The part is the positive conductor of a converter's DC link, between six power modules, three capacitors and the incoming bar.

- Datum: the middle of the row of plus terminals, on their top face; x to the right, y up.
- Modules: M6 at y = 0, x = ±33, ±129, ±195. Their minus terminals, 15.4 mm high, lie at y = -28.
- Capacitors, y = 122: plus posts M6 at x = -187, -25, 137; minus posts, 16 mm across, at x = -137, 25, 187.
- Incoming bar: 28.6 mm wide, on an M10 insulator at (265, 47).
- Four small wires with M4 ring lugs, near (-110, 206).
- A minus plate covers this one from x = -225 to 225 and up to y = 182, with 0.76 mm of insulation between. The loop must have little inductance.
- 600 V: at least 8.9 mm from plus to minus along surfaces.
- 750 A for 5 s, 50 A while charging.
- Forced air, indoors. 300 a year.

Low inductance calls for broad plates close together, so plus is one flat sheet of copper, 3.04 mm thick, laser-cut and tinned. Its body, 450 x 192 mm, lies within the minus plate's outline. Between capacitors and modules the pair adds about 1.26 µH/m x 0.76 / 450 x 122 mm = 0.26 nH.

- **Lower edge:** 10 mm below the plus terminals, which leaves 10.3 mm to the minus terminals.
- **Capacitors:** three 44 mm holes leave 14 mm round the minus posts. Nine 6.6 mm holes take the plus bolts.
- **Tab:** 80 mm wide, it runs 60 mm out from under the minus plate to the incoming bar. Its 243 mm² carry 750 A at 3.1 A/mm².
- **Ear:** 60 mm wide, it stands 36 mm above the body, where the minus plate doesn't cover it. Four holes at 14 mm pitch take clinch nuts, so the small wires can be screwed on from the front.

The model, in OpenSCAD:

```openscad
// Plus plate. The origin is 70 mm to the right of the brief's datum and 28 mm below it; z = 0 is the face on the terminals.

$fn = 96;

PLATE = 3.04;
CLEAR_6 = 6.6;
CLEAR_10 = 11;
CLINCH_HOLE = 5.4;  // M4 clinch nut: shank
PHASE_MID = -70;
PHASE_PITCH = 162;
PHASES = [for (k = [-1 : 1]) PHASE_MID + k * PHASE_PITCH];
IGBT_TERMINAL = 28;
IGBT_PAIR = [-33, 33];
CAN_Y = 150;
CAN_TERMINAL = 25;
LINK_HALF = 225;
LINK_TOP = 210;
TAB_W = 80;
PLUS_TAB_Y = 75;
PLUS_EYE = 44;
PLUS_EAR = [-180, 234];
EAR = [60, 44];
EAR_PITCH = 14;
EAR_SCREWS = 4;
GEAR_X = 240;
POLE = 45;
CORNER = 5;

PLUS_TAB = [GEAR_X - POLE, PLUS_TAB_Y];
PLUS_BOLTS = concat(
    [for (x = PHASES, dx = IGBT_PAIR) [x + dx, IGBT_TERMINAL]],
    [for (x = PHASES) [x - CAN_TERMINAL, CAN_Y]]
);
MINUS_BOLTS = [for (x = PHASES) [x + CAN_TERMINAL, CAN_Y]];

module slab(size, at) {
    translate(at)
        offset(r = CORNER)
            square([size[0] - 2 * CORNER, size[1] - 2 * CORNER], center = true);
}

module bore(d, at) {
    for (p = at)
        translate(p) circle(d = d);
}

module link_plate(low, tab, ear) {
    difference() {
        union() {
            slab([2 * LINK_HALF, LINK_TOP - low], [PHASE_MID, (LINK_TOP + low) / 2]);
            slab([tab[0] + 20, TAB_W], [tab[0] / 2 + 10, tab[1]]);
            slab(EAR, [ear[0], ear[1] - 10]);  // for the wires to the bleed resistor and the fuse holders
        }
        bore(CLEAR_10, [tab]);
        bore(CLINCH_HOLE, [for (i = [0 : EAR_SCREWS - 1])
            [ear[0] + (i - (EAR_SCREWS - 1) / 2) * EAR_PITCH, ear[1]]]);
    }
}

linear_extrude(height = PLATE)
    difference() {
        link_plate(IGBT_TERMINAL - 10, PLUS_TAB, PLUS_EAR);
        bore(CLEAR_6, PLUS_BOLTS);
        bore(PLUS_EYE, MINUS_BOLTS);
    }
```
